An emergency stop button sits at each end of a driverless carrier and needs something firm to be mounted on, under the load deck. Measure from the button's axis and the front face that its collar rests on.

The button fits a 22.3 mm panel hole. Its collar is 29.5 mm across, and its contact block reaches 47 mm behind the face and is 38 mm wide. The deck's underside is 24 mm above the axis. It has two countersunk M5 holes, 32 mm to each side and 24 mm behind the face. A plastic ceiling lies 26 mm below the axis.

People will hit the button hard: allow 200 N. To change the front one, the depot drives the screws from the top of the deck and cannot reach underneath. 600 a year.

A folded angle puts the button's face upright and a flange flat against the deck. A 200 N blow, 24 mm below the deck, bends it with 4.8 Nm. Across the 84 mm width, 2 mm S235 sees 4,800 / 56 mm³ = 86 MPa at the fold, so nothing thicker is needed.

The upright leg ends 22 mm below the axis. That backs the whole collar and stays 4 mm clear of the ceiling. The flange reaches 36 mm back, past the screws.

Since nobody can hold a nut under the deck, the flange has two 6.4 mm holes for M5 self-clinching nuts. They stand 32 mm to either side, clear of the contact block.

The blank is laser-cut, given one bend with a 2 mm inner radius, and zinc-plated. No special tool is needed.

The model, in FreeCAD:

```python
"""Stop bracket. The origin lies on the button's axis, in the front face; y is up and z points forward, out of that face."""

import math
import FreeCAD as App
import Part
from FreeCAD import Vector

COVER_T = 4
RIM_Z = 323
RIM_H = 77
DECK_T = 10
BRACKET_T, BRACKET_W, BRACKET_REACH, BRACKET_HOLES = 2, 84, 36, ((-32, -24), (32, -24))
CLINCH_HOLE = 6.4
STOP_Z = 362
STOP_HOLE = 22.3
DECK_TOP = RIM_Z + RIM_H - COVER_T
DECK_Z = DECK_TOP - DECK_T


def bores(part, places, axis, d, depth):
    """Holes in the part along the axis, so deep either side of each place."""
    for place in places:
        part = part.cut(Part.makeCylinder(d / 2, 2 * depth, place - axis * depth, axis))
    return part


def bent(x, below, top, reach, t, r):
    """The section, at x, of a sheet whose middle runs up to top and then back to reach, with inner radius r at the bend."""
    inner, outer = top - t / 2, top + t / 2
    cy, cz = inner - r, -t - r  # centre of the bend
    k = math.sqrt(0.5)

    def arc(radius, start, end):
        middle = Vector(x, cy + radius * k, cz + radius * k)
        return Part.Arc(start, middle, end).toShape()

    a = Vector(x, -below, -t)
    b = Vector(x, cy, -t)
    c = Vector(x, inner, cz)
    d = Vector(x, inner, -reach)
    e = Vector(x, outer, -reach)
    f = Vector(x, outer, cz)
    g = Vector(x, cy, 0)
    h = Vector(x, -below, 0)
    return Part.Face(Part.Wire([
        Part.makeLine(a, b),
        arc(r, b, c),
        Part.makeLine(c, d),
        Part.makeLine(d, e),
        Part.makeLine(e, f),
        arc(r + t, f, g),
        Part.makeLine(g, h),
        Part.makeLine(h, a),
    ]))


centre_z = STOP_Z
below = 22
hole = STOP_HOLE

t, top = BRACKET_T, DECK_Z - centre_z - BRACKET_T / 2
bracket = bent(-BRACKET_W / 2, below, top, BRACKET_REACH, t, t).extrude(Vector(BRACKET_W, 0, 0))
bracket = bores(bracket, [Vector(0, 0, -t / 2)], Vector(0, 0, 1), hole, t)
bracket = bores(bracket, [Vector(x, top, z) for x, z in BRACKET_HOLES], Vector(0, 1, 0), CLINCH_HOLE, t)

result = bracket
Part.show(result)
```
